- Needed: 40 a year, for the left hip of a walking exoskeleton used by children indoors.
- Job: hides and protects a 6 mm cable where it passes from the backpack to the hip drive.
- Datum: the hip axis, and the outer face of the flat metal arm that the cover sits on.
- Arm: a band from 108 to 168 mm above the axis. Two M3 screws come through it from inside, 150 mm up, 2 mm before and 70 mm behind the axis.
- Drive: its rounded upper end, R32 about a point 90 mm above the axis, stands beside the cover and may be removed separately.
- Cable in: from behind, 148 mm up and 7 mm off the arm, in a slit grommet for a 9 mm hole. The cable already has its plug on.
- Cable out: downward, 36 mm behind the axis and 37 mm off the arm.
- Load: knocks from hands and furniture only.

At 40 a year a mould makes no sense, and the cover has to fit round a drive, a cable and a sloping rear wall. I print it in PA12 with a wall of about 2.2 mm, then smooth and paint it.

It stands 46 mm off the arm, which gives the outgoing cable at 37 mm its room. From the base the upper, front and rear sides lean inward, so clothing and hands slide off them.

The lower front is cut to the drive's outline with 0.6 mm of play, so either cover comes off alone. The grommet's hole is open to the rim: the cable is laid in sideways with its plug on. A 9 mm wide slot in the underside lets it out to the drive.

Two bosses, 11 mm deep, take heat-set M3 inserts, so no screw shows outside. Three narrow vent slots pierce the front.

The model, in FreeCAD:

```python
"""Left pelvic cover. The origin is on the hip axis, at the arm's outer face: X is up, Y forward, and Z, the rows' height, out from the arm."""

import math
import FreeCAD as App
import Part
from FreeCAD import Vector

POD_R = 41
POD_TOP_X = 90
POD_TOP_R = 32
WALL = 2.2
LOOM_D = 6
PELVIC_WAY = (-36, 37)
GROMMET_RIM = (3, 7)
PELVIC_PORT = (148, 7)
PELVIC_COVER_ROWS = [(0, 172, 24, -104, 12), (14, 171, 23, -101, 12), (26, 164, 21, -93, 12), (37, 148, 17, -80, 11), (46, 128, 10, -60, 9)]  # height, top edge, front, rear, corner
PELVIC_COVER_FOOT, PELVIC_COVER_SCREWS = 104, [(150, 2), (150, -70)]


def hull(x0, r0, x1, r1):
    """Two circles on the X axis and their tangents."""
    s = (r0 - r1) / (x1 - x0)
    c = math.sqrt(1 - s * s)
    a, b = Vector(x0 + r0 * s, r0 * c, 0), Vector(x1 + r1 * s, r1 * c, 0)
    a2, b2 = Vector(a.x, -a.y, 0), Vector(b.x, -b.y, 0)
    edges = [
        Part.Arc(a, Vector(x0 - r0, 0, 0), a2).toShape(),
        Part.LineSegment(a2, b2).toShape(),
        Part.Arc(b2, Vector(x1 + r1, 0, 0), b).toShape(),
        Part.LineSegment(b, a).toShape(),
    ]
    return Part.Face(Part.Wire(edges))


def pad(x0, x1, y0, y1, radius, z=0):
    """The outline of a rectangle with round corners."""
    corners = [(x0 + radius, y0 + radius, 180), (x1 - radius, y0 + radius, 270), (x1 - radius, y1 - radius, 0), (x0 + radius, y1 - radius, 90)]
    arcs = []
    for x, y, start in corners:
        angles = [math.radians(start + turn) for turn in (0, 45, 90)]
        arcs.append([Vector(x + radius * math.cos(a), y + radius * math.sin(a), z) for a in angles])
    edges = []
    for i, arc in enumerate(arcs):
        edges.append(Part.LineSegment(arcs[i - 1][2], arc[0]).toShape())
        edges.append(Part.Arc(*arc).toShape())
    return Part.Wire(edges)


def slot(x0, x1, width, y=0):
    return hull(x0, width / 2, x1, width / 2).translated(Vector(0, y, 0))


def boss(face, z0, z1, on=App.Placement()):
    """Extrudes a face between two heights of a frame."""
    solid = face.translated(Vector(0, 0, z0)).extrude(Vector(0, 0, z1 - z0))
    return solid.transformed(on.toMatrix())


def pod_outline(inset=0):
    return hull(0, POD_R - inset, POD_TOP_X, POD_TOP_R - inset)


ACROSS = App.Placement(Vector(0, 0, 0), App.Rotation(Vector(1, 0, 0), 90))  # for profiles in X and Z
ALONG = App.Placement(Vector(0, 0, 0), App.Rotation(Vector(1, 1, 1), 120))  # for profiles in Y and Z


def cable_port(at, d, rim, y0, y1):
    """A grommet's seat, open to the cover's rim so that the cable lies in with its plug on."""
    hole = d + GROMMET_RIM[0]
    seat = Part.makeCylinder(hole / 2, y1 - y0, Vector(at[0], y0, at[1]), Vector(0, 1, 0))
    opening = Part.makeBox(hole - 1, y1 - y0, at[1] - rim, Vector(at[0] - hole / 2 + 0.5, y0, rim))
    return [seat, opening]


def make_left_pelvic_cover():
    height = PELVIC_COVER_ROWS[-1][0]
    outside, inside = [
        Part.makeLoft(
            [pad(PELVIC_COVER_FOOT + wall, top - wall, rear + wall, front - wall, corner - wall, z * (1 - wall / height)) for z, top, front, rear, corner in PELVIC_COVER_ROWS],
            True, False, False, 8)
        for wall in (0, WALL)
    ]
    part = outside.cut(inside)
    for x, y in PELVIC_COVER_SCREWS:
        part = part.fuse(boss(Part.Face(pad(x - 5, PELVIC_COVER_ROWS[1][1] - 1, y - 5, y + 5, 2)), 0, 11))
    part = part.removeSplitter()

    pockets = [Part.makeCylinder(4 / 2, 11, Vector(x, y, 0)) for x, y in PELVIC_COVER_SCREWS]
    pockets.append(boss(pod_outline(-0.6), 0, 2 * height))
    for k in range(3):  # vent
        pockets.append(boss(slot(133, 139, 2.5, 22 + 5 * k), -PELVIC_COVER_ROWS[0][2] - 1, -10, ACROSS))
    pockets += cable_port(PELVIC_PORT, LOOM_D, 0, -110, -90)
    pockets.append(boss(slot(PELVIC_WAY[0], -POD_TOP_R + 6, LOOM_D + 3, PELVIC_WAY[1]), PELVIC_COVER_FOOT - 1, PELVIC_COVER_FOOT + WALL + 1, ALONG))  # the loom goes out to the drive
    for tool in pockets:
        part = part.cut(tool)
    return part.removeSplitter()


result = make_left_pelvic_cover()
Part.show(result)
```
